A robot's overhung arm is joined to its travelling carriage by two side members, and this is the left one. Measure y rearward from the front of the arm's cross plate, and z from the arm's centre line. The cross plate is 8 mm thick, with M4 threads at y 4, z ±24. The carriage plate spans y 94 to 104, with M4 threads at y 99, z -20, 0 and 20. Both offer flat seats in one plane, 98 mm high, with 3.5 mm rounds in their inner corners. A sheet cover lies flat 5 mm outside that plane back to y 42, and needs an M3 thread at y 33, z 0. Between arm and carriage the member passes through a slot that is open from z -50 to 58. It takes about 8 N m of the arm's nose-down moment, and 250 N along y when the arm starts or stops. Make 300 a year.

Stiffness and flat seating matter here more than strength. A 5 mm plate of 6061-T6 fills the space between the seats and the cover exactly, so the cover lies on it and can be screwed to it.

It is 90 mm high. That leaves 4 mm at each end of the seats, past their 3.5 mm rounds, and 5 mm to the slot's lower edge. In bending, 8 N m over a modulus of 6,750 mm³ is 1.2 MPa; the 250 N adds 0.6 MPa.

The plate runs from y -3 to 104, so it covers both seats fully. The two front screws lie under the cover and are therefore countersunk. The three rear ones are clear of it and get plain 4.5 mm holes for cap screws, whose play lets the arm be set square before they are tightened.

It is milled from plate, with 2 mm rounded corners and a black anodised finish.

The model, in OpenSCAD:

```openscad
// Cheek. Here the front of the cross plate is at y = 120, not 0; x runs to the right from the arm's centre line.

$fn = 96;
eps = 0.01;

function row(middle, pitch, count = 2) =
    [for (k = [0 : count - 1]) middle + (k - (count - 1) / 2) * pitch];

CLEAR_4 = 4.5;
SHEET = 1.5;
X_RAIL = [15, 10, 40, 3, 4.5, 640, 16, 32, 42, 20, 25, 4];
BEAM_Y = [239.5, 290];
SEAT_DEPTH = 0.5;
X_SEAT_Y = BEAM_Y[0] + SEAT_DEPTH;
ARM_W = 80;
ARM_IN_X = ARM_W / 2 - SHEET;
BULKHEAD_Y = [120, 128];
WEB_X = 33;
NECK_Z = 45;
Y_SEAT_X = WEB_X + SEAT_DEPTH;
X_PLATE_Y = [X_SEAT_Y - X_RAIL[6] - 10, X_SEAT_Y - X_RAIL[6]];

// Screw places as [y, z]
NECK_SCREWS = [for (z = row(0, 20, 3)) [(X_PLATE_Y[0] + X_PLATE_Y[1]) / 2, z]];
CHEEK_SCREWS = [for (z = row(0, 48)) [(BULKHEAD_Y[0] + BULKHEAD_Y[1]) / 2, z]];
ARM_LEFT_SCREW = [153, 0];

thickness = ARM_IN_X - Y_SEAT_X;

module rectangle(us, vs, r) {
    translate([us[0] + r, vs[0] + r])
        offset(r = r)
            square([us[1] - us[0] - 2 * r, vs[1] - vs[0] - 2 * r]);
}

module drill(points, d, depth) {
    for (p = points)
        translate([p[0], p[1], -eps])
            cylinder(d = d, h = depth + 2 * eps);
}

// 90 degree head, open at z = 0
module countersink(points, clear, through) {
    head = 2 * clear;
    drill(points, clear, through);
    for (p = points)
        translate([p[0], p[1], -eps])
            cylinder(r1 = head / 2 + eps, r2 = clear / 2 - eps,
                     h = (head - clear) / 2 + 2 * eps);
}

// Drawn in (y, z), with the thickness to the right
translate([-ARM_IN_X, 0, 0])
    rotate([90, 0, 90])
        difference() {
            linear_extrude(thickness)
                rectangle([BULKHEAD_Y[0] - 3, X_PLATE_Y[1]], [-NECK_Z, NECK_Z], 2);
            countersink(CHEEK_SCREWS, CLEAR_4, thickness);
            drill(NECK_SCREWS, CLEAR_4, thickness);
            drill([ARM_LEFT_SCREW], 3, thickness);
        }
```
